When a robot's sensor head rises 500 mm, its 5 mm cable has to pass a fixed bracket without being dragged over the edge, and this rigid pipe, which moves with the head, leads it through. Below the head's 6 mm base plate, which has an M20x1.5 thread and takes a 4 mm nut on top, the bracket's 24 mm hole spans 29 to 71 mm with the mast down and 529 to 571 mm with it up; a second bracket lies 634 mm below the plate when the mast is down. The lower end takes an M16x1.5 cable gland with 10 mm of thread and 21 mm of body, 18 mm across flats, the joint keeps the head sealed to IP67, and each of 100 robots a year has one.

The length follows from the two ends of the lift. The pipe reaches 545 mm below the plate, so with the mast up its end still stands 16 mm inside the bracket's hole, and the cable never touches the upper edge. With the mast down, 68 mm remain between the gland and the lower bracket for the cable to turn.

A 20 mm outside diameter leaves 2 mm all round in the 24 mm hole, and the gland, 20.8 mm over its corners, has 1.6 mm. The 3 mm wall gives a 14 mm bore, ample for the cable, and enough metal for threads at both ends.

So it is 6061-T6 tube, light on a moving head, sawn to 557 mm and threaded. The upper M20 thread passes plate and nut and stands 2 mm proud; sealant closes it. The lower end is bored for 14 mm of M16 thread, 4 mm more than the gland uses.

CAD program (build123d, mm):

```python
"""Cable conduit."""

from build123d import *

UP = (0, 0, 1)
CONDUIT_D, CONDUIT_WALL, CONDUIT_L, CONDUIT_THREAD = 20, 3, 545, 14  # it carries the head's cable through the fixed bracket over the whole lift


def rod(at, along, d, length, mode=Mode.ADD):
    add(Solid.make_cylinder(d / 2, length, Plane(at, z_dir=along)), mode=mode)


def drill(holes):
    """Cuts listed holes into the piece that is being built; threads are plain, at their major diameter."""
    cutters = []
    for hole in holes:
        mouth = Plane(hole.at, z_dir=hole.along)
        cutters.append(Solid.make_cylinder(hole.d / 2, hole.depth + 0.5, mouth.offset(-0.5)))
        if hole.tap:
            cutters.append(Solid.make_cylinder(hole.tap / 2, hole.thread + 0.5, mouth.offset(-0.5)))
        if hole.sink:
            cutters.append(Solid.make_cone(hole.sink / 2 + 0.5, 1, hole.sink / 2 - 0.5, mouth.offset(-0.5)))
    add(cutters, mode=Mode.SUBTRACT)


def tube_piece(d, wall, low, high, holes=()):
    with BuildPart() as tube:
        with BuildSketch(Plane.XY.offset(low)):
            Circle(d / 2)
            Circle(d / 2 - wall, mode=Mode.SUBTRACT)
        extrude(amount=high - low)
        if holes:
            drill(holes)
    return tube.part


with BuildPart() as conduit:
    add(tube_piece(CONDUIT_D, CONDUIT_WALL, -CONDUIT_L, CONDUIT_THREAD - 2))
    rod((0, 0, -CONDUIT_L), UP, 16, CONDUIT_THREAD, Mode.SUBTRACT)

result = conduit.part
```
